The cover of a wall-hung telephone generator pulls off forwards. This is its left side, which also carries a closing hook.

Datum: the rear edge, at mid-height, on the outer face.
- The cover is 136 mm high and 142 mm wide outside. A front board is glued on 88 mm forward of the datum.
- Top and bottom walls, 9 mm thick and 134 mm long, are centred in the cover's width and glued to this part.
- The cover slides over a fixed guide strip whose side lies 9.5 mm inside the outer face. It must find its way on without catching.
- The hook's 8 mm pivot stands on the outer face, 26 mm forward and 1 mm down. Its 2.5 mm wood screw enters 7 mm.
- A pull of 100 N on the cover may all come on this hook.
- Varnished mahogany telephones hang alongside. 1,000 a year.

Mahogany matches the telephones, and a joinery can saw, rebate, glue and varnish it with ordinary cutters.

A 9 mm thickness leaves 0.5 mm of play to the guide and takes the hook screw's 7 mm with 2 mm to spare. The pilot hole is 1.8 mm for the 2.5 mm screw, so the thread has wood to grip.

Rebates 9 mm wide and 5 mm deep run along the top and bottom edges. The neighbouring walls end in them, so each joint has glue on two faces and locates itself, and only a 4 mm edge shows at the side.

The inner rear edge has a 3 mm chamfer, which leads the cover over the guide. The remaining 6 mm of rim stops against the panel.

The part in CadQuery (millimetres):

```python
"""Left wall."""

import cadquery as cq

COVER_H = 136
COVER_Z = 87
WALL_W = 88
WALL_T = 9
REBATE = 5
RIM_LEAD = 3
HOOK_X = 26
HOOK_Z = 86
HOOK_PILOT = 1.8


def side_wall():
    wall = (
        cq.Workplane("XY", origin=(0, 0, -WALL_T))
        .box(WALL_W, COVER_H, WALL_T, centered=(False, True, False))
        .faces("<Z")
        .edges("<X")
        .chamfer(RIM_LEAD)
    )
    rebates = (
        cq.Workplane("XY", origin=(WALL_W / 2, 0, -WALL_T))
        .rarray(1, COVER_H - WALL_T, 1, 2)
        .box(WALL_W, WALL_T, REBATE, centered=(True, True, False))
    )
    return wall.cut(rebates)


result = (
    side_wall()
    .copyWorkplane(cq.Workplane("XY"))
    .pushPoints([(HOOK_X, HOOK_Z - COVER_Z)])
    .hole(HOOK_PILOT)
)
```
